Removable cover for the side and top of the drive housing at a gantry's left end.

- Datum: x leftward from the gantry's middle, y backward from the beam's middle, z from the floor.
- Front: butts against the back of a sheet at y −143.
- Rear: closes over a wall whose back is at y 310 and whose edge is at x 1182.5. The wall's top is at z 1045.
- Top support: a flange at z 1163, from x 1147 to 1180 and y −143 to 143, with M5 threads at x 1168, y −110, 0 and 110.
- Side supports: M5 threads in faces at x 1183, at (y −118, z 830), (283, 830) and (283, 1017).
- Inside: motor and reducer stand behind the beam, whose back is at y 100 and whose end is at x 1130. With the motor's plugs they lie within x 917 to 1065 and y 155 to 285, and reach up to z 1023.
- Below: the bed's side is at x 1075 and its top at z 785.
- The housing's lower edge is at z 795. Stay inside x 1200 and below z 1180.
- Keeps dust and hands off motor and reducer; acceleration up to 14 m/s².
- Comes off for service.
- 200 needed a year.

Side and top come away together, so one folded sheet covers both: 2 mm DC01, laser-cut, bent twice and powder-coated. The bends also stiffen the long upper and lower edges. A second sheet, the roof over the motor, is welded in with short TIG seams before coating.

The side panel runs from z 795 to 1165 and the top turns inward to x 1138. It laps the supporting flange and reaches 9 mm past its inner edge, so dust has no straight way in there. In length side and top go from y −143 to 310. They butt against the front sheet and end flush with the rear wall's back.

Six 5.5 mm holes match the threads, three on top and three in the side. Two side screws sit near the lower corners, where the panel is furthest from the screws on top and would otherwise drum, and the third is further up the rear edge. All six heads are outside, so the cover pulls straight off to the left once they are out. At about 5 kg one person holds it easily.

Side and top alone would keep dust and hands off from the side only. The top ends at x 1138, 73 mm short of the motor, and behind the flange nothing else roofs the housing, so the motor would lie open from above. The cover therefore carries a roof of 2 mm sheet behind the beam, with its underside at z 1046, from the side panel to x 870 and from y 102 to 314. It passes 1 mm over the rear wall and turns down behind it to z 1030. Above it, 3 mm stay free to the cable chain's tray, whose underside is at z 1051. The roof leaves 23 mm over the motor, whose shaft has to lift 40 mm out of the reducer, so it has to come off for service, and does so with the cover. A tongue of the same thickness runs forward from the roof, from x 1135 to the side panel. Without it a way 33 mm wide would stay open over the roof and down past the beam's end.

Below, a gap 108 mm wide between side panel and bed would let a hand in. So the lower edge turns inward at z 795 as far as x 1070, which is 5 mm past the bed's side and 10 mm above its top. It stops at y 307, short of the rear wall.

The housing's inner side is still open behind the beam, and a hand can reach the motor from there. The cover cannot close it, for a sheet hung from the roof would catch the motor on the way out. The rear wall's designer is asked for an upright sheet at x 872, welded to the wall, from y 101 to 308 and z 880 to 1045, and notched for the leads. The roof already reaches over its top edge.

CAD program (FreeCAD, mm):

```python
"""End cover left. Here x runs to the right, so the cover lies at minus x."""

import FreeCAD as App
import Part
from FreeCAD import Vector

UP = Vector(0, 0, 1)
RIGHT = Vector(1, 0, 0)
BACK = Vector(0, 1, 0)
CLEAR = {3: 3.4, 4: 4.5, 5: 5.5, 6: 6.6, 8: 9, 10: 11}
SKIN = 2
GANTRY_X, GANTRY_LOW, GANTRY_TOP, GANTRY_FRONT, GANTRY_BACK = 1185, 795, 1165, -145, 310
CAP_X = 1138
END_TOP_X = 1168
END_TOP_Y = (-110, 0, 110)
ANGLE_HOLE = 25
ANGLE_Z = (830, 1017)
LIP_X, LIP_BACK = 1070, 307  # over the bed's edge, and short of the rear wall
ROOF_X, ROOF_Y, ROOF_Z, ROOF_DROP, TONGUE_X = 870, (102, 314), 1046, 16, 1135  # 1 over the rear wall, and the tongue 5 off the beam's end


def along_y(corners, y0, y1):
    """Extrudes the folded section of three (x, z) points."""
    return folded([Vector(x, y0, z) for x, z in corners], SKIN, SKIN).extrude(BACK * (y1 - y0))


def along_x(corners, x0, x1):
    """Extrudes the folded section of three (y, z) points."""
    return folded([Vector(x0, y, z) for y, z in corners], SKIN, SKIN).extrude(RIGHT * (x1 - x0))


def block(x0, x1, y0, y1, z0, z1):
    return Part.makeBox(x1 - x0, y1 - y0, z1 - z0, Vector(x0, y0, z0))


def folded(line, t, radius):
    """The section of a sheet with one square bend, from its middle line and inside radius."""
    start, corner, end = line
    a = (start - corner).normalize()
    b = (end - corner).normalize()
    centre = corner + (a + b) * (t / 2 + radius)
    middle = (a + b).normalize()
    outer, inner = radius + t, radius

    p1 = start - b * (t / 2)
    p2 = centre - b * outer
    p3 = centre - a * outer
    p4 = end - a * (t / 2)
    p5 = end + a * (t / 2)
    p6 = centre - a * inner
    p7 = centre - b * inner
    p8 = start + b * (t / 2)
    edges = [
        Part.LineSegment(p1, p2).toShape(),
        Part.Arc(p2, centre - middle * outer, p3).toShape(),
        Part.LineSegment(p3, p4).toShape(),
        Part.LineSegment(p4, p5).toShape(),
        Part.LineSegment(p5, p6).toShape(),
        Part.Arc(p6, centre - middle * inner, p7).toShape(),
        Part.LineSegment(p7, p8).toShape(),
        Part.LineSegment(p8, p1).toShape(),
    ]
    return Part.Face(Part.Wire(edges))


def drill(shape, points, way, d, depth):
    """Drills into a face whose outward normal is way."""
    return shape.cut([Part.makeCylinder(d / 2, depth, point, way * -1) for point in points])


ANGLE_SCREWS = [Vector(GANTRY_X, y, z) for y, z in
                [(GANTRY_FRONT + SKIN + ANGLE_HOLE, ANGLE_Z[0]),
                 *[(GANTRY_BACK - SKIN - ANGLE_HOLE, z) for z in ANGLE_Z]]]


def end_cover():
    """Side and cap of the right end housing."""
    x, top = GANTRY_X - SKIN / 2, GANTRY_TOP - SKIN / 2
    cover = along_y([(x, GANTRY_LOW), (x, top), (CAP_X, top)], GANTRY_FRONT + SKIN, GANTRY_BACK)
    cover = drill(cover, [Vector(END_TOP_X, y, GANTRY_TOP) for y in END_TOP_Y], UP, CLEAR[5], SKIN)
    return drill(cover, ANGLE_SCREWS, RIGHT, CLEAR[5], SKIN)


def make_end_cover_left():
    """Its lower edge turns in over the bed's edge; a roof over the motor is welded in, with a tongue past the beam's end."""
    x, low, edge = GANTRY_X - SKIN / 2, GANTRY_LOW + SKIN / 2, GANTRY_LOW + 3 * SKIN
    inside, front = SKIN - GANTRY_X, GANTRY_FRONT + SKIN
    roof, back = ROOF_Z + SKIN / 2, ROOF_Y[1] - SKIN / 2
    cover = end_cover().mirror(Vector(0, 0, 0), RIGHT)
    cover = cover.cut(block(-GANTRY_X, inside, front, GANTRY_BACK, GANTRY_LOW, edge))  # gives way to the lip's bend
    return cover.fuse([
        along_y([(-LIP_X, low), (-x, low), (-x, edge)], front, LIP_BACK),
        along_x([(ROOF_Y[0], roof), (back, roof), (back, ROOF_Z - ROOF_DROP)], inside, -ROOF_X),
        block(inside, -TONGUE_X, front, ROOF_Y[0], ROOF_Z, ROOF_Z + SKIN),
    ]).removeSplitter()


result = make_end_cover_left()
Part.show(result)
```
